A small ring is wanted, on which the outlet ball of a reagent pump closes. It sits at the bottom of a port in the pump's valve block. All distances are from that port's flat floor.

The port is 11 mm across, and a 3 mm duct opens in the middle of its floor. A screwed-in valve body comes down over the ring. Its end face, from 7.6 to 10.8 mm diameter, stops at 1.2 mm and presses whatever lies under it onto the floor. Inside that face is a 7.6 mm recess, 4.3 mm deep from the floor. The ring should stay in this recess when the valve is taken out.

The ball is ceramic, 5 mm in diameter, with its centre at 4.5 mm when shut. A spring holds it with 0.18 N, and it should open at about 0.2 bar. Nothing may leak round the ring at 1.2 bar.

The liquids are ethanol, dilute acids and bleach. It is steam sterilised at 121 °C. Quantity: 20,000 a year.

Liquid must pass only through the ring's middle, and the ball must close there. PFA withstands the reagents and gives a little under the clamp, so it seals without a gasket. The ring is injection moulded, and a pin in the cavity forms its cone.

A flange 10.7 mm across and 1.2 mm thick lies between the port's floor and the valve's end. The clamping closes the way round the outside.

The body above is 7.68 mm, 0.08 mm tight in the recess, so the ring comes out with the valve. It is 4 mm high. This leaves 0.3 mm free at the top, and the clamping force stays on the flange.

The 3 mm bore continues the duct and opens in a 90° cone to 6 mm. The 5 mm ball touches it on a circle of 5 × sin 45° = 3.5 mm, just above the bore. That circle encloses 9.8 mm², so 0.18 N opens at 0.18/9.8 = 0.018 MPa, or about 0.2 bar.

CAD program (CadQuery, mm):

```python
"""Valve seat. The valve clamps its flange on the port's floor, so that nothing gets round the ball."""

import cadquery as cq

PLAY = 0.3  # moulded running fits, on the diameter
TIGHT = 0.08  # fits that a bead, pocket or clamp also holds, on the diameter
PORT_CORE = 11
DUCT = 3
SEAT_D = 7.6
SEAT_L = 4
SEAT_FLANGE = 1.2

r, flange = (SEAT_D + TIGHT) / 2, (PORT_CORE - PLAY) / 2

result = (
    cq.Workplane("XZ")
    .polyline(
        [
            (DUCT / 2, 0),
            (flange, 0),
            (flange, SEAT_FLANGE),
            (r, SEAT_FLANGE),
            (r, SEAT_L - 0.5),
            (r - 0.2, SEAT_L),
            (DUCT, SEAT_L),
            (DUCT / 2, SEAT_L - DUCT / 2),
        ]
    )
    .close()
    .revolve(360, (0, 0, 0), (0, 1, 0))
)
```
